- A pin ties the rod eye of a robot's balancing cylinder to two cast lugs on the arm.
- Datum: outer face of the left lug. Both lugs are bored 50 mm in line: the left from 0 to 37 mm, including a faced boss, the right from 86 to 142 mm.
- Between them is a roller bearing, 50 mm bore. Its inner ring lies from 37 to 77 mm, against the boss, and must be tight on the pin.
- The pin can enter only from the right, and must not work its way out.
- Load: 114 kN across the pin at the bearing's middle, while the arm swings to and fro.
- Hall with dust and splashes.
- Quantity: 150 a year, one per arm.

One bore size runs through both lugs and the ring, so the pin gets three ground fits in steps. The leading part is 49.97 mm and slides through everything. From 38 mm it is 50.01 mm, tight in the inner ring, which the boss backs during pressing. From 95 mm it is 50.04 mm, tight in the right lug. Each tight length thus meets its seat only in the last 47 mm of the stroke. A 60 mm head stops on the right lug, and a circlip groove beyond the left lug secures the pin.

The left lug is nearer and takes 114 x 57 / 95.5 = 68 kN. Bending at the bearing's middle is 68 x 38.5 - 57 x 10 = 2.0 kN m, over 12.3 cm³: about 167 MPa. Quenched and tempered 42CrMo4 bears that with ample margin. The pin is turned between chuck and centre, then ground, so the three fits share one axis.

The model, in CadQuery:

```python
"""Rod pin. z runs along its axis to the right; the outer face of the left lug, the datum, lies at z = 178."""

import cadquery as cq

EDGE = 0.5
TIGHT = 0.012

BALANCER_Y = 235
LUG_Y, ROD_PIN_D = (178, 209, 264, 320), 50
ROD_BEARING_Y = BALANCER_Y - 20

start, end = LUG_Y[0] - 8, LUG_Y[3] + 8
groove = LUG_Y[0] - 3.65
r_left = (ROD_PIN_D - 0.03) / 2
r_bearing = (ROD_PIN_D + TIGHT) / 2
r_right = (ROD_PIN_D + 0.04) / 2
r_head = 60 / 2

# The (r, z) section, each free edge chamfered
section = [
    (0, start),
    (r_left - EDGE, start),
    (r_left, start + EDGE),
    (r_left, groove),
    (47 / 2, groove),
    (47 / 2, groove + 2.15),
    (r_left, groove + 2.15),
    (r_left, ROD_BEARING_Y + 1),
    (r_bearing, ROD_BEARING_Y + 1),
    (r_bearing, LUG_Y[2] + 9),
    (r_right, LUG_Y[2] + 9),
    (r_right, LUG_Y[3]),
    (r_head - EDGE, LUG_Y[3]),
    (r_head, LUG_Y[3] + EDGE),
    (r_head, end - EDGE),
    (r_head - EDGE, end),
    (0, end),
]

result = cq.Workplane("XZ").polyline(section).close().revolve(360, (0, 0, 0), (0, 1, 0))
```
